- Joins a height dial on a mower's upper housing to a cam in the lower one. It has to find the cam unseen as the housing is closed.
- All on one upright axis; heights above the ground in mm.
- Cam: spigot of 12.4 diameter from z 223 to 232, with one flat 5 from the axis.
- Housing: collar with a 16.2 bore from z 236, widened to 18.8 above z 240.2 for an O-ring of 15 × 2. Hose water stands above it.
- Dial: a socket of 15.4 with one flat 6.5 from the axis, closed at z 251, where a 4 mm screw from below can bite.
- The flats of cam and dial face the same way. Both cam and dial are turned to their lowest stop before the housing is closed.
- The upper housing's lid, under the collar, has an opening 25 wide from z 222 to 225, through which the cam comes up.
- Torque to lift the cutter: about 0.1 N·m. Yearly need: 20,000.

Closing blind calls for a funnel. The mouth at z 224 is 3.6 mm wider than the bore and narrows at 45 degrees over 1.8 mm, so it catches a spigot that stands nearly 2 mm off. The bore then has 0.4 mm of play, and its flat lets the cam in only one way round.

Above the 19.5 mm body, a 15.7 mm neck turns in the collar. There the O-ring has (18.8 - 15.7) / 2 = 1.55 mm of room, so its 2 mm cord is squeezed by about a fifth. The top, 15.2 mm with a second flat, fits the dial's socket. A 4 mm screw goes up through the middle and pulls the dial on. Its head stays hidden in the bore, where no water gets.

Acetal turns easily in the collar, and the part leaves a simple mould without slides.

The part in build123d (millimetres):

```python
"""Dial coupling. It stays in the upper housing with the dial; its funnel finds the cam's spigot as the housing is closed."""

import math
from build123d import *

DRAFT = 1.0
RIB_DRAFT = 0.6
CLEAR = 4.5
WELL_Z = 243
NECK_D = 16
SPIGOT = (12.4, 5)
SPIGOT_Z = (223, 232)
COUPLING_D, COUPLING_Z, NECK_TOP = 19.5, 224, 251


def oblong(x0, x1, y0, y1, r=0):
    return [(x0, y0, r), (x1, y0, r), (x1, y1, r), (x0, y1, r)]


def lean(height, draft=DRAFT):
    return abs(height) * math.tan(math.radians(draft))


def shifted(corners, inset):
    """An outline of corners (x, y, radius) moved inward."""
    points = [Vector(c[0], c[1]) for c in corners]
    turn = math.copysign(1, sum(a.cross(b).Z for a, b in zip(points, points[1:] + points[:1])))
    out = []
    for before, here, after, corner in zip(points[-1:] + points[:-1], points, points[1:] + points[:1], corners):
        a, b = (here - before).normalized(), (after - here).normalized()
        spot = here + Vector(0, 0, turn).cross(a + b) * (inset / (1 + a.dot(b)))
        r = corner[2] if len(corner) > 2 else 0
        out.append((spot.X, spot.Y, r and max(r - inset * turn * math.copysign(1, a.cross(b).Z), 0.4)))
    return out


def closed(bends):
    """A wire through corners, each (start, curve, end), with 0 for the curve of a sharp one."""
    edges = []
    for (_, curve, end), (start, _, _) in zip(bends, bends[1:] + bends[:1]):
        edges += [curve] * bool(curve) + [Edge.make_line(end, start)]
    return Wire(edges)


def ring(corners, z=0, inset=0):
    """The outline as a wire with round corners, at one height or with a height for each corner."""
    corners = shifted(corners, inset)
    heights = z if isinstance(z, list) else [z] * len(corners)
    points, bends = [Vector(x, y, h) for (x, y, _), h in zip(corners, heights)], []
    for before, here, after, (_, _, r) in zip(points[-1:] + points[:-1], points, points[1:] + points[:1], corners):
        a, b = (before - here).normalized(), (after - here).normalized()
        half = math.acos(a.dot(b)) / 2
        start, end = here + a * (r / math.tan(half)), here + b * (r / math.tan(half))
        bends.append((start, r and Edge.make_three_point_arc(start, here + (a + b).normalized() * (r / math.sin(half) - r), end), end))
    return closed(bends)


def stack(*rings, on=Plane.XY):
    """A solid with straight flanks from ring to ring."""
    return Solid.make_loft([on * r for r in rings], ruled=True)


def tapered(corners, z0, z1, inset=0, draft=DRAFT, on=Plane.XY):
    """A prism that has the outline at z0 and narrows toward z1; a negative draft widens it."""
    return stack(ring(corners, z0, inset), ring(corners, z1, inset + lean(z1 - z0, draft)), on=on)


def peg(x, y, z0, z1, d, draft=0, on=Plane.XY):
    """A round post of diameter d at z0 that narrows toward z1; a negative draft widens it."""
    base = Plane(on.from_local_coords((x, y, z0)), x_dir=on.x_dir, z_dir=on.z_dir * math.copysign(1, z1 - z0))
    if not draft:
        return Solid.make_cylinder(d / 2, abs(z1 - z0), base)
    return Solid.make_cone(d / 2, d / 2 - lean(z1 - z0, draft), abs(z1 - z0), base)


def keyed(x, y, z0, z1, d, flat, draft=0, on=Plane.XY):
    """A post with a flat on its +x side, so far from the axis."""
    return peg(x, y, z0, z1, d, draft, on) & tapered(oblong(x - d, x + flat, y - d, y + d), z0, z1, draft=draft, on=on)


def neck_top(z0, play=0):
    """The top of the coupling's neck; with its one flat the dial goes on only the right way round."""
    return keyed(0, 0, NECK_TOP, z0, NECK_D - 0.8 + 2 * play, 6.4 + play, -DRAFT)


(d, flat), shoulder = SPIGOT, WELL_Z - 7.2
with BuildPart() as coupling:
    add([peg(0, 0, COUPLING_Z, shoulder, COUPLING_D, DRAFT), peg(0, 0, WELL_Z - 0.2, shoulder, NECK_D - 0.3, -RIB_DRAFT), neck_top(WELL_Z - 0.4)])
    add([keyed(0, 0, COUPLING_Z, SPIGOT_Z[1] + 1.5, d + 0.4, flat + 0.2, RIB_DRAFT), keyed(0, 0, COUPLING_Z, COUPLING_Z + 2, d + 4, flat + 2, 45),
         peg(0, 0, NECK_TOP - 3, SPIGOT_Z[1], 8.6, -DRAFT), peg(0, 0, NECK_TOP - 4, NECK_TOP, CLEAR)], mode=Mode.SUBTRACT)

result = coupling.part
```
